A 4 mm gearmotor shaft has to drive a standard model-car wheel, and this part joins the two. All distances run outward from the gearbox face, along the axle.

- Shaft: 4 mm, 3.5 over its flat, ending at 12.5 with a 0.3 chamfer. The flat is the last 8 mm. The fixed bush round it ends at 2.5 and mustn't be rubbed.
- Two fixed screw heads, 5.3 mm across, sit 8.5 mm off the axis and reach out to 4.3.
- Wheel: hexagon socket 12.2 mm across flats and 5 deep, its floor at 21.5. Behind the floor is a 2 mm web with a 4.5 mm hole, for an M4 x 8 screw from outside.

The motor stalls at 0.35 N m. The wheel's middle is at 18; its tread, 32.5 mm off the axis, takes 12.5 N radially and 12.5 N sideways. Owners fit it with hand tools, in dry rooms. Quantity: 12,000 a year.

Starting from 12 mm brass hexagon bar, the wheel's drive flats need no milling. C360 turns and taps freely and doesn't rust.

The part is 18 mm long, from 3.5 to 21.5 mm. The outer 6 mm stays hexagonal, so it reaches the floor of the 5 mm socket. The rest is turned to 11 mm: the screw heads come within 5.85 mm of the axis, and the bar's flats at 6 mm would hit them. A 1 mm chamfer at the inner end adds room.

A reamed 4 mm bore ends in a shoulder 8.8 mm deep. The shaft's chamfered end stops there, which keeps the coupler 1 mm off the bush without measuring.

An M3 cross hole, 5 mm from the inner end, takes a set screw onto the flat. At stall its end, about 1.1 mm in radius, sees some 0.35/0.0011 = 320 N, spread over 3.5 mm of thread. I'd test that grip. The outer end is tapped M4 for 8 mm; the wheel screw uses 6.

The part in CadQuery (millimetres):

```python
"""Hex coupler. z = 0 is its inner end, 3.5 mm out from the gearbox face; the set screw stands at +y."""

from math import sqrt
import cadquery as cq

HEX_AF = 12
HEX_L = 6
COUPLER_D = 11  # flush with the set screw
COUPLER_L = 18
COUPLER_BORE, COUPLER_BORE_L = 4, 8.8  # the shaft stops on its shoulder, which keeps the coupler 1 off the bush
PRE_REAM, PRE_REAM_L = 3.8, 0.6  # what the drill leaves beyond the reamer
COUPLER_THREAD_L = 8
COUPLER_EDGE, BORE_LEAD = 1, 0.3  # chamfers; the larger clears the motor screws' heads
HEX_LEAD = 1  # chamfer on the hexagon's corners
SET_SCREW_AT = 5  # from the coupler's inner end
M4_CORE = 3.3
M4_SCREW = (4, 8, 8, 3.1)  # ISO 7045
SET_SCREW_D = 3

body, corner = COUPLER_D / 2, HEX_AF / sqrt(3)
turned = (
    cq.Workplane("XZ")
    .polyline([
        (0, 0), (body - COUPLER_EDGE, 0), (body, COUPLER_EDGE), (body, COUPLER_L - HEX_L),
        (corner - HEX_LEAD, COUPLER_L - HEX_L), (corner + HEX_LEAD, COUPLER_L - HEX_L + 2 * HEX_LEAD),
        (corner + HEX_LEAD, COUPLER_L - 2 * HEX_LEAD), (corner - HEX_LEAD, COUPLER_L), (0, COUPLER_L),
    ])
    .close()
    .revolve(360, (0, 0), (0, 1))
)
coupler = cq.Workplane("XY").polygon(6, 2 * corner).extrude(COUPLER_L).intersect(turned)

# From the inner end: reamed bore, shoulder, core hole, and the M4 thread of the wheel screw
coupler = (
    coupler
    .faces("<Z").workplane(origin=(0, 0, 0))
    .cboreHole(PRE_REAM, COUPLER_BORE, COUPLER_BORE_L, COUPLER_BORE_L + PRE_REAM_L)
    .faces(">Z").workplane(origin=(0, 0, COUPLER_L))
    .cboreHole(M4_CORE, M4_SCREW[0], COUPLER_THREAD_L)
    .faces("<Z or >Z").edges("%CIRCLE").edges(cq.selectors.RadiusNthSelector(0))
    .chamfer(BORE_LEAD)
)

set_screw = cq.Workplane("XZ").center(0, SET_SCREW_AT).circle(SET_SCREW_D / 2).extrude(-COUPLER_D)
result = coupler.cut(set_screw)
```
